Sets the stroke of an air cylinder by stopping the rod that sticks out at its rear.

Datum is the end of the rear cover with the rod retracted:
- The rod is 20 mm round up to 60 mm, then M16x1.5 up to 106 mm.
- A soft pad, 35 mm across and 4.5 mm thick, covers this part's front end. Its face must be settable from 25 to 50.5 mm. The pad has a collar 27 mm across and 4.5 mm long with a 28 mm barb, which snaps into this part.
- An 8 mm thin nut locks it from behind with 40 Nm, while a fitter holds this part with a spanner.
- Stop load: 2.8 kN, every stroke.
- Indoor air, oily hands. 12,000 a year.

With the pad at 25 mm this part starts at 29.5 mm and must pass over the thick rod up to 60 mm. So it is bored 21 mm for 30.5 mm and threaded only in its last 11 mm. The thread then meets the rod's shoulder, which sets the shortest stroke. Total length is 41.5 mm; at the longest setting the nut still has full thread.

The front recess is 27 mm across and 5 mm deep, with a 28.4 mm groove for the barb. At that groove the wall has 329 mm² and carries 8.5 MPa. The rear end has a 30 mm hexagon for the spanner, 10 mm long at the middle of its flats.

Free-cutting steel suits the boring and tapping; nickel plating protects a part that is handled often.

The part in FreeCAD (millimetres):

```python
"""Stop sleeve. z = 0 is its front end, 29.5 to 55 mm behind the end of the rear cover; z runs to the rear."""

import math

import FreeCAD as App
import Part
from FreeCAD import Vector

ADJUSTMENT = 25
BREAK = 0.5
ROD_M = 16
ROD_NECK = 10
SLEEVE_D, SLEEVE_L, HEX_D, HEX_FLATS, HEX_L = 35, 41.5, 33.5, 30, 12.5
PAD_T = 4.5
SLEEVE_BORE, SLEEVE_THREAD_L = 21, PAD_T + SLEEVE_L - ROD_NECK - ADJUSTMENT
PAD_SEAT_D = 27
PAD_SEAT_L = 5
BARB_GROOVE_D = 28.4
BARB_GROOVE_W = 2.5


def turned(*profile):
    """A body of revolution about z, from (diameter, z) corners."""
    points = [Vector(0, d / 2, z) for d, z in profile]
    face = Part.Face(Part.makePolygon(points + points[:1]))
    return face.revolve(Vector(0, 0, 0), Vector(0, 0, 1), 360)


step, floor = SLEEVE_L - HEX_L, SLEEVE_L - SLEEVE_THREAD_L

hex_r = HEX_FLATS / 2 / math.cos(math.radians(30))
corners = [
    Vector(hex_r * math.cos(math.radians(a)), hex_r * math.sin(math.radians(a)), step)
    for a in range(0, 360, 60)
]
sleeve = Part.Face(Part.makePolygon(corners + corners[:1])).extrude(Vector(0, 0, HEX_L))
sleeve = sleeve.common(turned((0, 0), (HEX_D, 0), (HEX_D, SLEEVE_L - BREAK), (HEX_D - 2 * BREAK, SLEEVE_L), (0, SLEEVE_L)))
# the flats run out in arches on the round's 45 degree shoulder
sleeve = sleeve.fuse(turned((0, 0), (SLEEVE_D - 2 * BREAK, 0), (SLEEVE_D, BREAK), (SLEEVE_D, step), (SLEEVE_D - 2 * HEX_L, SLEEVE_L), (0, SLEEVE_L)))
sleeve = sleeve.removeSplitter()

hollow = turned(
    (0, 0),
    (PAD_SEAT_D + 2 * BREAK, 0),
    (PAD_SEAT_D, BREAK),
    (PAD_SEAT_D, PAD_SEAT_L - BARB_GROOVE_W),
    (BARB_GROOVE_D, PAD_SEAT_L - BARB_GROOVE_W),
    (BARB_GROOVE_D, PAD_SEAT_L),
    (SLEEVE_BORE, PAD_SEAT_L),  # passes over the rod
    (SLEEVE_BORE, floor),
    (ROD_M, floor),
    (ROD_M, SLEEVE_L - BREAK),
    (ROD_M + 2 * BREAK, SLEEVE_L),
    (0, SLEEVE_L),
)

result = sleeve.cut(hollow).removeSplitter()
Part.show(result)
```
